Under a pool cleaner's inlet housing, this cover closes the body, leads water from a soft foot pad up to a baffle, and forms the roof over a loosely turning floor disc. From the floor and the disc's axis: the housing's skirt, 66 mm in radius about x = −7, and four 8 mm bosses on a 62 mm square rest on it at z = 17.5; the baffle's underside is at z = 23, its 2 mm rim open to a round-ended 66.3 × 46.3 mm; the disc's rim, 105 mm inside, needs z = 10 to 15 free, and its top falls from z = 13.2 at 64 mm radius to 10.3 at 83 mm. Screws of 3.5 mm with 11 mm washers come up through the pad, which is 4.8 mm thick under them and must stay lightly squeezed, with its top at z = 15; they share a 71 N pull. At its top the pad has a 7.8 mm hole round each screw, a round-ended opening of 66.2 × 46.2 mm for the water, and an outer wall about 98 mm inside and 104 mm outside. Both rooms beside the duct, one within that wall and one under the skirt, must flood, and 20,000 covers are needed a year.

Tightened straight onto a soft pad, the screws would lose their grip as it creeps. So four sleeves, 7.6 mm across, reach 4.5 mm down through the pad, and the washers land on hard plastic. The pad is 4.8 mm thick there, so it is squeezed by 0.3 mm and no more.

The cover is a 2.5 mm plate of moulded ABS, 166 mm across. Its brim turns down to z = 12 and leaves about 1.3 mm over the disc. A round-ended duct, 62 × 42 mm inside at its foot with a 2 mm wall, rises to the baffle and fits inside its rim. The duct also reaches 2 mm below the plate to centre the pad.

Low collars on top locate the housing's bosses before the screws go in. Four 5 mm holes flood the rooms beside the duct. One core forms the underside, sleeves and duct, so the mould needs no slides.

The model, in CadQuery:

```python
"""Bottom cover."""

import math
import cadquery as cq

WALL = 2.5
DRAFT = 1.0
CORE_DRAFT = 0.6
INLET = (62, 42)
DUCT_WALL = 2
SCREW_PITCH, SCREW_SEAT_Z = 62, 10.5
FOOT_SCREW = (3.5, 16, 6.6, 2.9)  # diameter, length, head diameter, head height
SLEEVE_D = 7.6
SCREW_PLAY = 0.3
COVER_R, COVER_Z, COVER_BRIM_Z, COVER_BRIM_W = 83, 15, 12, 7
COVER_TOP = COVER_Z + WALL
PILOT_H, FLOOD_Y, FLOOD_D = 2, (38, 57), 5
SKIRT_X = -7
CEILING_Z = 25.5
BOSS_D = 8
BAFFLE_Z = CEILING_Z - WALL


def tan(degrees):
    return math.tan(math.radians(degrees))


SCREW_PLACES = [(x * SCREW_PITCH / 2, y * SCREW_PITCH / 2) for x in (1, -1) for y in (1, -1)]


def outline(points):
    """A polygon; a third number rounds that corner."""
    corners = [p[:2] for p in points]
    sketch = cq.Sketch().polygon(corners + corners[:1])
    for p in points:
        if len(p) > 2:
            corner = cq.selectors.NearestToPointSelector((p[0], p[1], 0))
            sketch = sketch.reset().vertices(corner).fillet(p[2])
    return sketch.reset()


def turned(*points):
    """The solid that a half section of (radius, height) sweeps about z."""
    return cq.Workplane("XZ").placeSketch(outline(points)).revolve(360, (0, 0, 0), (0, 1, 0))


def peg(d, z0, z1, draft=DRAFT):
    """A round that is d across at z0 and narrows toward z1."""
    return turned((0, z0), (d / 2, z0), (d / 2 - abs(z1 - z0) * tan(draft), z1), (0, z1))


def inlet(grow, z):
    return cq.Workplane("XY", origin=(0, 0, z)).slot2D(INLET[0] + 2 * grow, INLET[1] + 2 * grow)


def at_screws(part):
    return cq.Workplane("XY").pushPoints(SCREW_PLACES).eachpoint(lambda loc: part.val().moved(loc))


knee = COVER_R - COVER_BRIM_W
cover = turned((0, COVER_TOP), (knee, COVER_TOP, 12), (COVER_R, COVER_BRIM_Z + 1.5, 1), (COVER_R, COVER_BRIM_Z), (COVER_R - 2.5, COVER_BRIM_Z),
               (knee - 1, COVER_Z, 9), (0, COVER_Z))
# the duct carries the baffle and centres the foot pad
cover = (
    cover.union(inlet(DUCT_WALL, COVER_TOP).extrude(BAFFLE_Z - COVER_TOP, taper=DRAFT))
    .union(inlet(DUCT_WALL, COVER_Z).extrude(-PILOT_H, taper=DRAFT))
    .cut(inlet(0, COVER_Z - PILOT_H).extrude(BAFFLE_Z, taper=DRAFT))
)
socket = BOSS_D / 2 + 0.1
cover = cover.union(at_screws(
    turned((socket, COVER_TOP), (socket + 1.5, COVER_TOP), (socket + 1.4, COVER_TOP + PILOT_H), (socket + 0.4, COVER_TOP + PILOT_H))
))
# a sleeve reaches through the soft foot, so that the screw tightens on hard plastic
cover = cover.union(at_screws(peg(SLEEVE_D, COVER_Z, SCREW_SEAT_Z)))
cover = cover.cut(at_screws(peg(FOOT_SCREW[0] + SCREW_PLAY + 0.15, SCREW_SEAT_Z, COVER_TOP, CORE_DRAFT)))
# the rooms in the foot and under the skirt flood through these holes, and their air leaves by the skirt's vents
cover = cover.cut(
    cq.Workplane("XY", origin=(0, 0, COVER_Z))
    .pushPoints([(SKIRT_X, side * y) for y in FLOOD_Y for side in (1, -1)])
    .circle(FLOOD_D / 2)
    .extrude(WALL)
)

result = cover
```
